Where a camera wiper's 3 mm shaft leaves a flameproof housing, it needs a bearing that also stops a flame over 15 mm. The hole for it is reamed to 6 mm and 14 mm long, and opens on the inside into a pocket 10.1 mm wide and 4 mm deep that must still centre the 10 mm motor. The shaft swings 98° at 120° a second with at most 0.1 N m, in wet coal dust outside and with a proof pressure of 10 bar inside; 60 are needed a year.

The hole is 1 mm shorter than the flame path, so the bush gets a flange 1 mm thick on the inside, for 15 mm in all. The flange also faces the right way: pressure from within pushes it against the pocket's floor and can't drive the bush out. At 9 mm across it fits the pocket, and 3 mm of depth remain to centre the motor.

Phosphor bronze runs against a steel shaft at this slow swing and doesn't rust in the wet. The piece is turned and drilled from bar in one go.

The bore is 3.1 mm before the bush is pressed in, and the press closes it by about 0.02 mm. That leaves about 0.08 mm on the diameter, narrow enough for a flame gap and free enough for the small motor. The outside is 6.025 mm, a press fit that closes the second path round the bush. A 0.3 mm chamfer leads it into the hole.

The part in OpenSCAD (millimetres):

```openscad
// Wiper bush.

$fn = 96;

THREAD_L = 12;
BEZEL_T = 6;
WIPER_POCKET = [10.1, 4];  // for the motor's nose
WIPER_BUSH_D = 6;
WIPER_FLANGE = 1;  // for the bush's flange
WIPER_PATH = THREAD_L + BEZEL_T - WIPER_POCKET[1] + WIPER_FLANGE;

bore = 3.1;
seat = WIPER_BUSH_D + 0.025;
flange_d = 9;
chamfer = 0.3;

rotate_extrude()
    polygon([
        [bore / 2, 0],
        [flange_d / 2, 0],
        [flange_d / 2, WIPER_FLANGE],
        [seat / 2, WIPER_FLANGE],
        [seat / 2, WIPER_PATH - chamfer],
        [seat / 2 - chamfer, WIPER_PATH],
        [bore / 2, WIPER_PATH]
    ]);
```
